At both ends of a vertical robot stage a hydraulic absorber has to meet a plate's edge. Design its holder; there are two per robot, 800 a year.

The absorber has an M27 x 1.5 body, 100 mm long, and two lock nuts, 36 mm across flats and 8 mm thick. Its axis runs parallel to the stage, 36 mm off the stage's flat face and on its centre line. The holder must start 20 mm behind the absorber's stop collar.

The stage is a 6063 extrusion with a 9 mm wall, which may be drilled, reamed or tapped. To one side of the centre line a rack's seat begins at 25 mm.

A full-speed stop brings 121 J over a 25 mm stroke. It is rare, but the holder must not slip, because the stop position protects the tool.

The stop's mean force is 121 / 0.025 = 4.8 kN, 36 mm off the face: it tries to slide the holder and to tip it with 174 N m. A solid block answers both, milled from 6061-T6 and anodised.

A 10 mm dowel takes the sliding force at 62 MPa in shear, so the position doesn't rest on friction. Its blind seat is 13 mm deep and ends well short of the absorber's bore. Four M6 screws pass through the block, 38 mm apart across and 34 mm along. In the tipping direction the far pair carries about 2.0 kN each.

The block is 50 mm wide, up to the rack's seat, and 50 mm long. The bore is 27.5 mm and plain; the nuts clamp on both faces and set the absorber. At 52 mm deep, only 2.3 mm is left outside the bore, which is acceptable because the force enters through the nut and not through that wall.

CAD program (FreeCAD, mm):

```python
"""Mast stop."""

import FreeCAD as App
import Part
from FreeCAD import Vector

UP, OUT = Vector(0, 0, 1), Vector(1, 0, 0)
CLEAR = {3: 3.4, 4: 4.5, 5: 5.5, 6: 6.6, 8: 9, 10: 11, 12: 13.5}  # ISO 273 medium
DOWEL_D, DOWEL_TIGHT = 10, 0.03  # an m6 pin is pressed into a seat that is reamed so much under size
DOWEL_SEAT = DOWEL_D - DOWEL_TIGHT
GUIDE_20_TOTAL = 30
SEAT = 1
BLOCK_SEAT = 2
MAST_ABSORBER_THREAD = 27  # it can take 147 J; a full-speed stop brings 121 J
ABSORBER_PLAY = 0.5
KICK_X = 1569
KICK_SECTION_X = 80
KICK_FACE = KICK_X - KICK_SECTION_X / 2
PLATE_T = 18
BACK_SEAT = KICK_FACE + SEAT - GUIDE_20_TOTAL
PLATE_BACK = BACK_SEAT + BLOCK_SEAT
PLATE_FRONT, PLATE_MID = PLATE_BACK - PLATE_T, PLATE_BACK - PLATE_T / 2
FRONT_SEAT = PLATE_FRONT + BLOCK_SEAT
FIRST_FACE = FRONT_SEAT - GUIDE_20_TOTAL + SEAT
MAST_STOP = (52, 50, 50)
MAST_STOP_BOLTS = (19, 17)


def grid(xs, ys, zs):
    """Every point of the given coordinates; each is one number or several."""
    xs, ys, zs = (v if isinstance(v, (tuple, list)) else (v,) for v in (xs, ys, zs))
    return [Vector(x, y, z) for x in xs for y in ys for z in zs]


def pair(half, about=0):
    return about - half, about + half


def holes(shape, points, way, d, depth):
    for p in points:
        shape = shape.cut(Part.makeCylinder(d / 2, depth, p, way))
    return shape


def blind_holes(shape, points, way, d, depth, core, drilled):
    shape = holes(shape, points, way, d, depth)
    shape = holes(shape, points, way, core, drilled)
    for p in points:
        shape = shape.cut(Part.makeCone(core / 2, 0, 0.3 * core, p + way * drilled, way))
    return shape


def blind_seats(shape, points, way, d, depth):
    """Reamed seats for dowels."""
    return blind_holes(shape, points, way, d, depth, round(d - 0.2, 1), depth + 0.5)


MAST_STOP_HOLES = grid(0, pair(MAST_STOP_BOLTS[0]), pair(MAST_STOP_BOLTS[1]))


def make_mast_stop():
    """Holds an absorber in line with the plate's edge; its origin lies on the stage's flat face, in the middle of the block, with x outward and z along the stage."""
    out, wide, high = MAST_STOP
    stop = Part.makeBox(out, wide, high, Vector(0, -wide / 2, -high / 2))
    stop = holes(stop, grid(PLATE_MID - FIRST_FACE, 0, -high / 2), UP, MAST_ABSORBER_THREAD + ABSORBER_PLAY, high)
    stop = holes(stop, MAST_STOP_HOLES, OUT, CLEAR[6], out)
    stop = blind_seats(stop, grid(0, 0, 0), OUT, DOWEL_SEAT, 13)
    return stop.removeSplitter()


result = make_mast_stop()
Part.show(result)
```
